- The rail crosses one end of a dryer's welded frame. It ties two corner posts together and borders the openings for lift-off panels.
- Posts: 966 mm apart, 76 mm deep, with vertical corners rounded to 10 mm. Rail and posts must finish flush, front and back.
- Rail tops lie 270, 1,355 and 2,440 mm above the ground. Leave at least 930 mm clear between rails, and 100 mm under the lowest.
- Measured inward from the front face, a panel stands on the rail from 14 to 39 mm, and its switch plate reaches 48 mm.
- Forks may lift the 2,200 kg machine under its two lowest end rails. Half of that on one rail is 10.8 kN.
- It stands indoors in plain view, so its seams must be ground smooth.
- 125 a year.

The rail has to match the posts' depth, bear a fork lift and leave seams that can be ground flush. I saw it from S235 rectangular tube, 152 × 76 mm with a 5 mm wall, which needs no tooling for 125 a year.

- **Depth:** 76 mm equals the posts, and leaves 28 mm behind the switch plate.
- **Height:** 152 mm leaves 933 mm between rails and 118 mm under the lowest.
- **Strength:** with all 10.8 kN at mid-span and the ends free to turn, 10,800 × 966 ÷ 4 ÷ 80,700 mm³ = 32 MPa. S235 yields at 235 MPa.
- **Ends:** a square cut would leave a groove 10 mm wide beside each rounded post corner. I cope the ends instead, so that their front and back walls reach 6 mm past the posts' side faces and wrap the corners. The weld then fills only a shallow groove and grinds flat.

The model, in CadQuery:

```python
"""End rail, along x. Its top lies on z = 0, and its front face on y = -38."""

import cadquery as cq

WIDTH = 1220
POST_W, POST_D = 127, 76
RAIL_H, RAIL_D = 152, 76
TUBE_R = 10
TUBE_WALL = 5
RAIL_COPE = 6  # rail ends wrap the posts' corners, so that the seams grind flush
END_OPENING = WIDTH - 2 * POST_W


def box_tube(length, w, h, wall=TUBE_WALL, r=TUBE_R):
    """A rounded box tube along x, centred on the origin."""
    outer = cq.Workplane("XY").box(length, w, h).edges("|X").fillet(r)
    inner = cq.Workplane("XY").box(length, w - 2 * wall, h - 2 * wall).edges("|X").fillet(r - wall)
    return outer.cut(inner)


span = END_OPENING

posts = (
    cq.Workplane("XY", origin=(0, 0, -RAIL_H / 2))
    .pushPoints([(s * (span + POST_D) / 2, 0) for s in (1, -1)])
    .box(POST_D, POST_D, RAIL_H)
    .edges("|Z")
    .fillet(TUBE_R)
)

result = (
    box_tube(span + 2 * RAIL_COPE, RAIL_D, RAIL_H)
    .translate((0, 0, -RAIL_H / 2))
    .cut(posts)
)
```
